Design the small gear that steers a driverless truck's drive wheel. It sits on a servo gearmotor's shaft and turns a ring gear of 108 teeth, module 3, pressure angle 20°, 28 mm thick, at a centre distance of 189 mm.

The shaft is 20 mm across and 25.5 long below a 26 mm shoulder. It has a 6 mm parallel key, and an M6 thread in its end for a washer and screw.

Steering asks 200 N m at the ring gear, 400 at peak, to and fro all day over 180 degrees. The gears lie behind a guard but see some dust, and get grease only at service. Play in the steering spoils tracking, so keep backlash small.

The centre distance fixes the teeth: 2 x 189 / 3 - 108 = 18. That is just above the 17 at which a 20° tooth begins to be undercut, so standard teeth will do. They are thinned by 0.15 mm for backlash.

The peak of 400 N m is 67 N m at the pinion, or 2.5 kN on the teeth. Over a face of 26 mm the root sees roughly 100 MPa, reversing, which 42CrMo4 takes well. The same 26 mm stands 0.5 past the shaft's end, so the washer clamps the gear, and it leaves the ring gear 1 mm wider on each side.

The blank is turned to 60 mm and hobbed, then the keyway is broached to 12.8 from the axis. About 10 mm of steel remains between the keyway and the tooth roots. Blackening protects the gear without building up on the flanks.

The model, in build123d:

```python
"""Steering pinion."""

import math
from build123d import *

SIDES = (-1, 1)  # right, left
MODULE = 3
PINION_TEETH = 18
BACKLASH = 0.15
PINION_T = 26
PINION_BORE = 20
KEY_W = 6
KEY_TO = 12.8


def gear_section(teeth):
    """Involute teeth of 20 degrees, the first on +x."""
    pitch_r, pressure = MODULE * teeth / 2, math.radians(20)
    base, tip, root = pitch_r * math.cos(pressure), pitch_r + MODULE, pitch_r - 1.25 * MODULE
    involute = lambda r: math.sqrt(max(r * r / base**2 - 1, 0)) - math.acos(min(base / r, 1))
    half = lambda r: (math.pi * MODULE / 2 - BACKLASH) / (2 * pitch_r) + involute(pitch_r) - involute(r)
    at = lambda r, a: (r * math.cos(a), r * math.sin(a))
    start, step, edges = max(base, root), 2 * math.pi / teeth, []
    radii = [start + (tip - start) * (k / 5) ** 1.5 for k in range(6)]
    for a in (k * step for k in range(teeth)):
        for way in SIDES:
            edges.append(Edge.make_spline([Vector(at(r, a + way * half(r))) for r in radii]))
            if root < start:
                edges.append(Edge.make_line(at(root, a + way * half(root)), at(start, a + way * half(start))))
        edges.append(Edge.make_three_point_arc(at(tip, a - half(tip)), at(tip, a), at(tip, a + half(tip))))
        edges.append(Edge.make_three_point_arc(at(root, a + half(root)), at(root, a + step / 2), at(root, a + step - half(root))))
    face = Face(Wire(edges))
    return face if face.normal_at().Z > 0 else -face


def holes(d, places, depth=None):
    """Through holes along z, or holes of that depth about each place."""
    with Locations(*places):
        Cylinder(d / 2, depth or 1000, mode=Mode.SUBTRACT)


def block(x0, x1, y0, y1, z0, z1, mode=Mode.ADD):
    with Locations(((x0 + x1) / 2, (y0 + y1) / 2, (z0 + z1) / 2)):
        Box(abs(x1 - x0), abs(y1 - y0), abs(z1 - z0), mode=mode)


with BuildPart() as part:
    extrude(gear_section(PINION_TEETH), PINION_T)
    holes(PINION_BORE, [(0, 0)])
    block(0, KEY_TO, -KEY_W / 2, KEY_W / 2, 0, PINION_T, Mode.SUBTRACT)

result = part.part
```
